Lower half of a folding toy drone's body; it carries everything else. Datum: ground z 0, centreline x 0, y aft; mm.
- Four arms turn about vertical axes at (±21, −18), root underside z 31, and (±21.5, 44), z 10.3. Roots: 5.9 thick, radius 5.2, bored 4.7. Front ones open 62.4° ahead of square and fold 118° rearward; rear ones 47.4° behind, 122.6° forward. Each has a sprung 45° bump, 0.9 proud, 4.8 out.
- Battery, 28 x 12 x 69.5, slides from the tail to y −8, underside z 10.1. Barbs 1.1 deep catch at y 57.5, x ±6 to ±8.5. Finger pad below: x ±5, from y 51.
- Circuit board: underside z 26.45, holes (±10.5, 1.5 and 40).
- Upper shell, which holds the arms' tops: seam z 34, aft of y 25 z 16.4; holes (±19.5, −35.5), (±17.5, −6.6), (±17.6, 54.3).
- Belly cover: holes (±11, −24 and 31). Camera bracket: (±6, −41.6), z 29.7.
- Camera head: tilts about y −50, z 24.2; level, its top is at z 29. Its flex rises through the floor at y −48 and goes down at (6.2, −29) to the video module in the belly, whose three leads go down at y −28, x −7.1 to −5.3.
- Battery's plug, hung from the board: 8 x 4 about (−6, −10.2), down to z 14.7.
- Nose trim: tab x ±7, y −54.7 to −53.6, down to z 32.4.
- Motor leads: two of 0.7 per arm, inward from its axis at z 40.3 in front, 19.6 behind.
Load: 10 N upward, 73.5 from a rear axis. 300,000 yearly.

Arms, battery and board all take their places from this one piece, so I mould it in one, in ABS, with walls near 1 mm.

The knock puts 10 x 73.5 = 735 N mm on a rear hinge, shared with the upper shell. Each arm stands on a 4.6 mm pivot, 2.6 mm high, cored from below to leave a 1.1 mm wall. Two conical dimples per hinge catch the sprung bump at both ends of the swing.

The battery runs in a tunnel with 0.2 mm of headroom. Three bridges, 6 mm wide, form its roof and carry the board's posts. A closed roof would need a long slide from the tail. Instead, the floor is open under each bridge and the steel reaches up through it. Pockets at the tail take the barbs with 0.25 mm of play.

Screw wells for the upper shell open downward, so the heads are hidden underneath.

The part in build123d (millimetres):

```python
"""Lower shell."""

import math
from collections import namedtuple
from functools import cache
from build123d import *

WALL = 1.0
DRAFT = 1.0
PLAY = 0.1  # between mouldings that only meet
Screw = namedtuple("Screw", "d length head high pilot clear")
SMALL = Screw(1.4, 4, 2.7, 1.16, 1.1, 1.6)
LARGE = Screw(1.7, 5, 3.2, 1.41, 1.35, 1.9)
Arm = namedtuple("Arm", "hinge z angle fold reach crank knee step leg side")
FRONT = Arm((21, -18), 27.5, -28.4, 118, 68.7, 5, -61.3, -50.3, True, 1)
REAR = Arm((21.5, 44), 6.8, 33, 122.6, 73.5, 2.7, -63, -55.5, False, -1)
ARM_W = 11
ROOT_Z0, ROOT_Z1, ROOT_R = 3.5, 9.4, 5.2  # the flat root that enters the body
ROOT_PLAY = 0.2
LUG_FLOOR = 1.2  # plastic under a screw's head
POST_H = 2.7
PIVOT_D = 4.6
PIVOT_H = 2.6
LEAD_IN = 0.35
DETENT_R, DETENT_D, DETENT_BITE = 4.8, 2.2, 0.7  # sprung bump under each arm's root: distance from the hinge, width at the root, reach below this floor's top
DETENT_PRELOAD = 0.2  # the dimple is so much too narrow all round for the bump: its spring still presses there, and holds the root up against the upper shell
BODY_SIDE = [(26.2, -32, 100), (27.1, -10.5, 1.6), (18.8, -2, 1.5)]
RIM_NOSE = [(0, -57.5, 100), (16.9, -56.4, 3), (20.6, -53, 10), (23.9, -47.8, 4)]
FLOOR_HALF = [(0, -50.5, 60), (13, -49.3, 4), (18, -46.8, 10), (22, -42.5, 4), (25.2, -32, 60), (26.2, -11.2, 1.6), (17.6, -2.6, 1.5)]
SEAM_Z, SEAM_STEP_Y = 34, 25
FLOOR_T = 1.1
SHOULDER_Z = FRONT.z + ROOT_Z0 - ROOT_PLAY - FLOOR_T
EAR_Z = REAR.z + ROOT_Z1 + ROOT_PLAY
EAR_FLOOR = [(0, 33), (15, 33), (23, 37, 3), (26.9, 42, 3), (26.8, 49.7, 3), (16, 60.3, 1.4), (0, 60.3)]
BOX_HALF, BOX_FRONT, BOX_REAR = 15.7, -36, 60.2  # battery tunnel
BOX_Z = REAR.z + ROOT_Z0 - ROOT_PLAY - FLOOR_T
TUNNEL_Z, TUNNEL_TOP = BOX_Z + FLOOR_T, 22.3
BRIDGES, BRIDGE_W = (1.5, 19, 40), 6
GUIDE_X, GUIDE_W, GUIDE_SLOT = 15.45, 4.8, 1.6  # forks that hold the motors' leads in line with the slits in the upper shell from which they come
GUIDES = {FRONT: (1.55, 41.4), REAR: (1.2, 23)}  # thickness and top
CHIN_TOP, CHIN_FOOT = (11.6, -56.5), (9.7, -55)
NOSE_SCREW, WAIST_SCREW, TAIL_SCREW = (19.5, -35.5), (17.5, -6.6), (17.6, 54.3)
BODY_SCREWS = [*((place, SHOULDER_Z, SHOULDER_Z + 1.7) for place in (NOSE_SCREW, WAIST_SCREW)), (TAIL_SCREW, BOX_Z, EAR_Z - LUG_FLOOR)]  # place, mouth of the well, seat
WELL_D, BOSS_D = 3.5, 3.8
TRIM_TAB_Y = -54.7
BELLY_SCREWS, BELLY_SEAT = [(s * 11, y) for s in (-1, 1) for y in (-24, 31)], 4.7
LEAD_HOLE = (-9, 9, -32, -16)
FLEX_SLOT_Y = -49
TILT_Y, TILT_Z = -50, 24.2
HEAD_H = 9.6
BRACKET_SCREW = (6, 8.4)
PACK_Y = -8
PACK_W = 28
PACK_H = 12
LATCH_W = 17
LATCH_PLAY = 0.25
BARB_Y = 65.5
BARB_L = 3.5
GRIP_Y = 59
GRIP_W = 10
CHARGER_SIZE = (25, 17, 0.8)
CHARGER_Z = 2.4
CONTACT_X = 6
CONTACT_SIZE = (8, 7, 4)
BOARD_W = 27
BOARD_Y0 = -24
BOARD_Z = 26.45
BOARD_POST_X = 10.5
BOARD_SCREWS = [(s * BOARD_POST_X, y) for s in (-1, 1) for y in (BRIDGES[0], BRIDGES[-1])]
BLADE_HEADER_X, BLADE_HEADER_Y = -CONTACT_X, PACK_Y - 2.2
ON_BASE = (Align.CENTER, Align.CENTER, Align.MIN)


def tan(degrees):
    return math.tan(math.radians(degrees))


def polar(r, degrees, about=(0, 0)):
    return about[0] + r * math.cos(math.radians(degrees)), about[1] + r * math.sin(math.radians(degrees))


def paired(*places):
    """Each place on both sides of the middle."""
    return [(s * p[0], *p[1:]) for p in places for s in (-1, 1)]


def both_halves(half):
    """The whole of a symmetric outline; a sharp corner on the middle is only a point of a straight edge."""
    half = [c for c in half if c[0] or len(c) > 2]
    return half + [(-c[0], *c[1:]) for c in reversed(half) if c[0]]


def rectangle(x0, x1, y0, y1, r=0):
    return [(x0, y0, r), (x1, y0, r), (x1, y1, r), (x0, y1, r)]


def outline(corners, z=0, inset=0):
    """A face at height z through corners (x, y, radius), moved in by inset."""
    if sum(a[0] * b[1] - a[1] * b[0] for a, b in zip(corners, corners[1:] + corners[:1])) < 0:
        corners = corners[::-1]
    points, edges, ends = [Vector(c[0], c[1], z) for c in corners], [], []
    for k, corner in enumerate(corners):
        a, b = (points[k] - points[k - 1]).normalized(), (points[(k + 1) % len(points)] - points[k]).normalized()
        turn, inward = math.atan2(a.cross(b).Z, a.dot(b)), Vector(0, 0, 1).cross(a + b).normalized()
        tip, way = points[k] + inward * (inset / math.cos(turn / 2)), math.copysign(1, turn)
        r = max(corner[2] - way * inset, 0.2) if len(corner) > 2 and corner[2] else 0
        run = r * math.tan(abs(turn) / 2)
        ends.append((tip - a * run, tip + inward * (way * r * (1 / math.cos(turn / 2) - 1)), tip + b * run) if r else (tip,))
    for here, following in zip(ends, ends[1:] + ends[:1]):
        edges += [Edge.make_three_point_arc(*here)] if len(here) > 1 else []
        edges.append(Edge.make_line(here[-1], following[0]))
    return Face(Wire(edges))


def prism(corners, root, tip, inset=0, draft=DRAFT, to=None, on=Plane.XY, mode=Mode.ADD):
    """A pad or pocket with that outline at height root; toward tip it narrows by the draft, or changes to the outline to."""
    faces = [outline(corners, root, inset), outline(to, tip, inset) if to else outline(corners, tip, inset + abs(tip - root) * tan(draft))]
    return loft([on.location * face for face in faces], ruled=True, mode=mode)


def boss(places, d, root, tip, draft=DRAFT / 2, mode=Mode.ADD):
    """Round posts or holes, d across at height root, that narrow by the draft toward tip."""
    radii = [d / 2, d / 2 - abs(tip - root) * tan(draft)]
    with Locations(*[(x, y, min(root, tip)) for x, y in places]):
        if draft:
            Cone(*(radii if tip > root else radii[::-1]), abs(tip - root), align=ON_BASE, mode=mode)
        else:
            Cylinder(d / 2, abs(tip - root), align=ON_BASE, mode=mode)


def bore(places, d, mouth, floor, draft=0):
    boss(places, d, mouth, floor, draft, Mode.SUBTRACT)


def block(x0, x1, y0, y1, z0, z1, mode=Mode.ADD):
    with Locations(((x0 + x1) / 2, (y0 + y1) / 2, (z0 + z1) / 2)):
        Box(abs(x1 - x0), abs(y1 - y0), abs(z1 - z0), mode=mode)


def hinge_of(arm):
    return -arm.reach, arm.crank


def neck_angle(arm):
    """Direction of the cranked root, from the hinge outward."""
    return -math.degrees(math.atan2(arm.crank, arm.knee + arm.reach))


def on_neck(arm, along, beside):
    return polar(beside, neck_angle(arm) + 90, polar(along, neck_angle(arm), hinge_of(arm)))


def arm_plan(arm):
    half, mitre = ARM_W / 2, ARM_W / 2 * tan(-neck_angle(arm) / 2)
    return [(-4, -half), (-4, half), (arm.knee + mitre, half, 7), (*on_neck(arm, -ROOT_R, ROOT_R), ROOT_R - 0.15),
            (*on_neck(arm, -ROOT_R, -ROOT_R), ROOT_R - 0.15), (arm.knee - mitre, -half, 7)]


HINGES = [(arm, place) for arm in (FRONT, REAR) for place in paired(arm.hinge)]


def in_body(arm, point, swing=0):
    """Where a point of the arm at +x lies in plan, with the arm swung so far from open."""
    x, y = point[0] + arm.reach, arm.side * (point[1] - arm.crank)
    return polar(math.hypot(x, y), math.degrees(math.atan2(y, x)) + arm.angle + arm.side * swing, arm.hinge)


def root_sweep(arm):
    """What the root of the arm at +x sweeps, from the open stop to the waist."""
    knee = arm_plan(arm)[-1]
    stop = [in_body(arm, p) for p in (on_neck(arm, 0, -ROOT_R + 0.04), (knee[0], knee[1] + 0.04), (arm.step + 8, knee[1] + 0.04))]
    y = arm.hinge[1] + arm.side * 17.5
    return [*stop, (stop[-1][0], y), (19.2, y), (18.6, y - arm.side * 1.5), (BOX_HALF - 0.1, y - arm.side * 4), (BOX_HALF - 0.1, arm.hinge[1])]


@cache
def root_slots(arm, mouth, floor):
    with BuildPart() as slots:
        prism(root_sweep(arm), floor, mouth, draft=-DRAFT)
        mirror(about=Plane.YZ)
    return slots.part


@cache
def hull(wall=0):
    """The lower shell's outer form: tray, chin, battery tunnel and ear floors; with wall, the room inside."""
    rise = wall * FLOOR_T
    rim, floor = [both_halves([*half, (half[-1][0] - 0.25, SEAM_STEP_Y - PLAY + 2 * wall)]) for half in (RIM_NOSE + BODY_SIDE, FLOOR_HALF)]
    with BuildPart() as form:
        prism(floor, SHOULDER_Z + rise, SEAM_Z + rise, 0.78 * wall, to=rim)
        prism(rectangle(-CHIN_FOOT[0], CHIN_FOOT[0], CHIN_FOOT[1], -44, 1.2), SHOULDER_Z + rise, SEAM_Z + rise,
              0.78 * wall, to=rectangle(-CHIN_TOP[0], CHIN_TOP[0], CHIN_TOP[1], -44, 1.2))
        prism(rectangle(-BOX_HALF, BOX_HALF, BOX_FRONT, BOX_REAR, 1.6), SHOULDER_Z + rise + 0.3, BOX_Z + rise, wall)
        if not wall:
            prism(both_halves(EAR_FLOOR), EAR_Z, BOX_Z)
    return form.part


@cache
def hull_openings():
    """What is open above the lower shell's rim."""
    with BuildPart() as openings:
        prism(rectangle(-40, 40, SEAM_STEP_Y - 2 * PLAY, 75), SEAM_Z + 1, EAR_Z, -0.1)
        add(root_slots(FRONT, SEAM_Z + 1, SHOULDER_Z + FLOOR_T))
        add(root_slots(REAR, EAR_Z + 1, TUNNEL_Z))
        prism(rectangle(-PACK_W / 2 - 0.4, PACK_W / 2 + 0.4, 55, 70), EAR_Z + 1, TUNNEL_Z)
    return openings.part


@cache
def ear_pockets():
    with BuildPart() as pockets:
        prism(both_halves(EAR_FLOOR), EAR_Z + 1, TUNNEL_Z, WALL)
        prism(rectangle(-BOX_HALF + 0.1, BOX_HALF - 0.1, 30, 65), TUNNEL_Z - 1, EAR_Z + 2, draft=DRAFT / 2, mode=Mode.SUBTRACT)
    return pockets.part


@cache
def under_bridges():
    """The tunnel's floor is open under each bridge of its roof."""
    with BuildPart() as windows:
        for y in BRIDGES:
            prism(rectangle(-PACK_W / 2 - 0.3, PACK_W / 2 + 0.3, y - BRIDGE_W / 2 - 0.25, y + BRIDGE_W / 2 + 0.25), BOX_Z - 0.1, TUNNEL_TOP, draft=0.6 * DRAFT)
    return windows.part


CHARGER_TOP = CHARGER_Z + CHARGER_SIZE[2]
CONTACT_Z = TUNNEL_Z + PACK_H - CHARGER_TOP - CONTACT_SIZE[2] / 2  # in the aircraft

floor, header, deck = SHOULDER_Z + FLOOR_T, BLADE_HEADER_Y - 2.1, TUNNEL_TOP + FLOOR_T
with BuildPart() as shell:
    add(hull())
    add([hull(WALL), hull_openings(), ear_pockets()], mode=Mode.SUBTRACT)
    for s in (-1, 1):  # closes the step in the seam
        prism(rectangle(s * (BOX_HALF - 0.7), s * 17.5, SEAM_STEP_Y - 1.7, SEAM_STEP_Y - 0.4), SHOULDER_Z + 0.2, EAR_Z, draft=DRAFT / 2)
    # all inside is: bridges with the flight board's posts, stops for the pack and its plug
    for y in BRIDGES:
        prism(rectangle(-BOX_HALF + 0.4, BOX_HALF - 0.4, y - BRIDGE_W / 2, y + BRIDGE_W / 2), BOX_Z + 0.5, deck, draft=DRAFT / 2)
    for arm, (x, y) in HINGES:  # a fork for each motor's leads, on a rib of the tunnel's wall
        s, root, (thick, top) = math.copysign(1, x), floor if arm is FRONT else EAR_Z, GUIDES[arm]
        foot = GUIDE_X - thick - (root - TUNNEL_Z) * tan(DRAFT / 2)
        prism(rectangle(s * foot, s * (BOX_HALF - 0.6), y - GUIDE_W / 2 - 0.2, y + GUIDE_W / 2 + 0.2), TUNNEL_Z - 0.3, root - 0.2, draft=DRAFT / 2)
        prism(rectangle(s * (GUIDE_X - thick), s * GUIDE_X, y - GUIDE_W / 2, y + GUIDE_W / 2), root - 0.3, top, draft=DRAFT / 2)
        prism(rectangle(s * BOARD_W / 2, s * BOX_HALF, y - GUIDE_SLOT / 2, y + GUIDE_SLOT / 2), top + 1, arm.z + ROOT_Z1 + POST_H - 0.5,
              draft=DRAFT / 2, mode=Mode.SUBTRACT)
    add(under_bridges(), mode=Mode.SUBTRACT)
    boss(BOARD_SCREWS, 3.4, TUNNEL_TOP + 0.5, BOARD_Z)
    bore(BOARD_SCREWS, SMALL.pilot, BOARD_Z, TUNNEL_TOP)
    boss(paired((BOARD_POST_X, BRIDGES[1])), 1.8, TUNNEL_TOP + 0.5, BOARD_Z)
    prism(rectangle(2, BOX_HALF - 0.8, PACK_Y - 1.1, PACK_Y), TUNNEL_Z - 0.3, TUNNEL_Z + 3, draft=DRAFT / 2)
    prism(rectangle(BLADE_HEADER_X - 3, BLADE_HEADER_X + 3, header - 1.2, header), TUNNEL_Z - 0.3, CONTACT_Z + 1.5, draft=DRAFT / 2)
    # the floor's notch for the pack's finger pad, with a pocket on each side for a barb
    prism(rectangle(-GRIP_W / 2 - 0.5, GRIP_W / 2 + 0.5, PACK_Y + GRIP_Y - 1.5, BOX_REAR + 2, 1), TUNNEL_Z + 0.1, BOX_Z - 0.1, draft=0, mode=Mode.SUBTRACT)
    prism(rectangle(-LATCH_W / 2 - 0.5, LATCH_W / 2 + 0.5, PACK_Y + BARB_Y - BARB_L - 0.5, PACK_Y + BARB_Y + LATCH_PLAY, 0.3), TUNNEL_Z + 0.1, BOX_Z - 0.1,
          draft=0, mode=Mode.SUBTRACT)
    for s in (-1, 1):  # rests under the board's front end
        prism(rectangle(s * (BOARD_W / 2 - 1.2), s * (BOX_HALF - 0.5), BOARD_Y0 + 1.5, BOARD_Y0 + 3), TUNNEL_Z - 0.3, BOARD_Z, draft=DRAFT / 2)
    # groove for the nose trim, and ribs that locate the top shell
    prism(rectangle(-5, 5, TRIM_TAB_Y + 1.1 + PLAY, TRIM_TAB_Y + 2.3), floor - 0.3, SEAM_Z)
    for y in (4, 20):
        for s in (-1, 1):
            prism(rectangle(s * 15.4, s * 17.45, y - 0.6, y + 0.6), floor - 0.3, SEAM_Z + 1.8)
    block(-2, 2, CHIN_FOOT[1] + 0.4, CHIN_FOOT[1] + 1.8, TILT_Z + HEAD_H / 2 + 0.01, SHOULDER_Z + 0.1)  # stop for the camera looking ahead
    # hinge pivots, cored from below, with a dimple for the detent at each end of the swing
    for arm, (x, y) in HINGES:
        z = arm.z + ROOT_Z0 - ROOT_PLAY
        boss([(x, y)], PIVOT_D, z - 0.3, z + PIVOT_H - LEAD_IN, draft=0)
        boss([(x, y)], PIVOT_D, z + PIVOT_H - LEAD_IN, z + PIVOT_H, 45)
        bore([(x, y)], PIVOT_D - 2.2, z - FLOOR_T - 0.1, z + PIVOT_H - WALL, DRAFT)
        dimples = [in_body(arm, on_neck(arm, DETENT_R, 0), swing) for swing in (0, arm.fold)]
        bore([(math.copysign(u, x), v) for u, v in dimples], DETENT_D - 2 * (ROOT_PLAY + DETENT_PRELOAD), z, z - DETENT_BITE + DETENT_PRELOAD - 0.05, 45)
    for place, mouth, seat in BODY_SCREWS:
        boss(paired(place), WELL_D + 2, mouth + 0.4, seat + LUG_FLOOR)
        bore(paired(place), WELL_D, mouth, seat, DRAFT / 2)
        bore(paired(place), LARGE.clear, seat, seat + LUG_FLOOR)
    bracket = paired((BRACKET_SCREW[0], TILT_Y + BRACKET_SCREW[1]))
    boss(bracket, BOSS_D, floor - 0.3, SHOULDER_Z + 5.3)
    bore(bracket, LARGE.pilot, SHOULDER_Z, SHOULDER_Z + 4.3)
    boss(BELLY_SCREWS, 3.4, BOX_Z + 0.3, BELLY_SEAT + WALL)
    bore(BELLY_SCREWS, SMALL.pilot, BELLY_SEAT + WALL, BOX_Z + 0.25)
    # ways for the camera's flex and the video module's lead
    prism(rectangle(-3.5, 3.5, FLEX_SLOT_Y - 2.5, FLEX_SLOT_Y + 2, 0.5), floor + 0.1, SHOULDER_Z - 0.1, draft=0, mode=Mode.SUBTRACT)
    prism(rectangle(*LEAD_HOLE, 1), TUNNEL_Z + 0.1, BOX_Z - 0.1, draft=0, mode=Mode.SUBTRACT)

result = shell.part
```
